The deck of a wafer aligner is made of four thin plates, about 0.25 kg in all. Their edges meet on a line across the machine and need a support beneath. Yearly need: 300.

Datum: the middle of that line, on the deck's underside. In mm:
- The front plates have 3.4 holes 8 in front of the line, at 9 and 101 to each side. The rear plates have them 5 behind it, in the middle and at 101 to each side.
- Two posts, 12 across with an M4 thread in the top, stand 76 to each side and 1.5 in front. They are cut to suit.
- A sensor housing comes up through the deck between 14 and 44 to the right. Its nearest point is 4 behind the line.
- Other sensor parts begin 12 behind the line.
- The side walls are 110.5 from the middle.
- Below, a circuit board lies 16 down, and a lift arm rises to 19 down.
- The plates must lie flat.

One bar across the machine can hold both rows of deck screws. The rows are 13 mm apart, and a width of 25 mm leaves 6 mm outside each. At 220 mm long it has 0.5 mm to spare at either wall.

The depth of 8 mm comes from the post screws. Their M4 heads are 4 mm high and lie in 4.5 mm counterbores, so the plates lie flat over them, and 3.5 mm of metal remains underneath. The beam still passes 8 mm above the circuit board and 11 mm above the raised lift arm.

The sensor housing would run into a straight bar. A notch 40 mm long and 9.5 mm deep in the rear edge clears it by about 2.5 mm and leaves the beam 15.5 mm wide there.

I saw it from drawn 6061-T6, notch and drill it, and anodise it. The seven M3 threads go right through.

The model, in FreeCAD:

```python
"""Deck beam. The origin is the middle of its top face, 1.5 in front of the brief's datum; x points right, y to the rear and z up.

BEAM_Y, BEAM_ROWS, BEAM_POSTS and BEAM_SCREWS count y from the spindle's axis, 105 in front of the datum.
"""

import FreeCAD as App
import Part
from FreeCAD import Vector


def grid(firsts, seconds):
    return [(a, b) for a in firsts for b in seconds]


def pair(half, middle=0):
    return middle - half, middle + half


def plan(frame, points):
    """Points of the machine's frame, as the beam's own frame has them."""
    return [frame.multVec(Vector(a, b, 0)) for a, b in points]


CLEARANCE = {2: 2.4, 2.5: 2.9, 3: 3.4, 4: 4.5, 5: 5.5}
COUNTERBORE = {2: 4.2, 2.5: 5, 3: 6.5, 4: 8, 5: 10}
TOP_SINK = 4.5
BEAM_Y, BEAM_L, BEAM_W, BEAM_T = 103.5, 220, 25, 8
BEAM_NOTCH_X, BEAM_NOTCH_Y, BEAM_ROWS = (10, 50), 3, pair(6.5, BEAM_Y)
BEAM_POSTS = grid(pair(76), [BEAM_Y])
BEAM_SCREWS = [*grid(pair(101), BEAM_ROWS), *grid(pair(9), BEAM_ROWS[:1]), (0, BEAM_ROWS[1])]


def block(xs, ys, zs):
    return Part.makeBox(xs[1] - xs[0], ys[1] - ys[0], zs[1] - zs[0], Vector(xs[0], ys[0], zs[0]))


def drill(shape, places, d, depth):
    return shape.cut([Part.makeCylinder(d / 2, depth, p, Vector(0, 0, -1)) for p in places])


def screw_holes(shape, places, m, depth, sink=0):
    shape = drill(shape, places, CLEARANCE[m], depth)
    if sink:
        shape = drill(shape, places, COUNTERBORE[m], sink)
    return shape


own = App.Placement(Vector(0, -BEAM_Y, 0), App.Rotation())
part = block(pair(BEAM_L / 2), pair(BEAM_W / 2), (-BEAM_T, 0))
part = part.cut(block(BEAM_NOTCH_X, (BEAM_NOTCH_Y, BEAM_W), (-BEAM_T, 0)))  # clears the sensor housing
part = screw_holes(part, plan(own, BEAM_POSTS), 4, BEAM_T, TOP_SINK)
part = drill(part, plan(own, BEAM_SCREWS), 3, BEAM_T)

result = part.removeSplitter()
Part.show(result)
```
